The last joint of a robot arm leaves an open seam behind its tool flange. This piece closes it against dust and splashes.
- Seat: a hub 68 mm across, turning with the tool flange.
- Tool flange: its rim, 80 mm across, is the datum face at the lower side of the seam.
- Joint housing: its finish-turned end lies 4 mm above the datum and runs from 71 to 80 mm across. It stands still while hub and flange turn, at up to 180°/s.
- The tool flange comes off for service, and the seal should stay on the hub.
- The seam should not be left as a deep open groove where dirt collects, and nothing may stand beyond the 80 mm outside.
- Need: 500 a year, for IP54.

The seam is 4 mm high, so a thin lip alone would sit at the bottom of a groove. I give the ring two jobs in one NBR moulding: a foot that fills part of the seam, and a lip that seals it.

The foot is 1.5 mm thick. It is moulded 78.7 mm across and comes out to about 80 mm when the ring is stretched on, flush with its neighbours. Above it, 2.5 mm stays open for the lip to move.

The body is 3.4 mm high, 0.6 mm short of the housing. The lip rises to 4.4 mm, so the housing bends it by 0.4 mm. The light touch keeps drag low at 180°/s.

The bore is 66.7 mm, about 2% under the hub. This grip holds the ring on the hub when the flange is taken off.

The model, in CadQuery:

```python
"""Tool seal."""

import cadquery as cq

SMALL = dict(r=40, gear_r=35)
TOOL_SEAM = 4
EDGE = 0.3
SEAL_GRIP = 0.65
LIP, LIP_RISE, LIP_T, LIP_BEND = 2.5, 1.5, 0.9, 0.4  # a seam seal's lip: its reach, its rise, its edge, and how far the housing bends it
LIP_IN = 2  # it is moulded so far inside the housing's outside; stretched on and bent, it runs 1 mm inside
SMALL["flange_r"] = SMALL["gear_r"] - 1


def seam_seal_section(s, seam):
    """A V-ring on the hub, whose thin lip runs on the housing's end; z = 0 is its back, at the tool flange's rim."""
    r, rim, bore = s["r"] - LIP_IN, s["r"] - SEAL_GRIP, s["flange_r"] - SEAL_GRIP
    body, tip = seam - 0.6, seam + LIP_BEND
    root = round(tip - LIP_T - LIP_RISE, 2)
    foot = [(rim, 0), (rim, root - 0.5), (r - LIP, root - 0.5)] if root else []  # it fills a wide seam
    return [(bore, 0), *foot, (r - LIP, root), (r, tip - LIP_T), (r, tip), (r - EDGE, tip), (r - EDGE - (tip - body) * LIP / LIP_RISE, body), (bore, body)]


points = seam_seal_section(SMALL, TOOL_SEAM)

result = cq.Workplane("XZ").polyline(points).close().revolve(360, (0, 0, 0), (0, 1, 0))
```
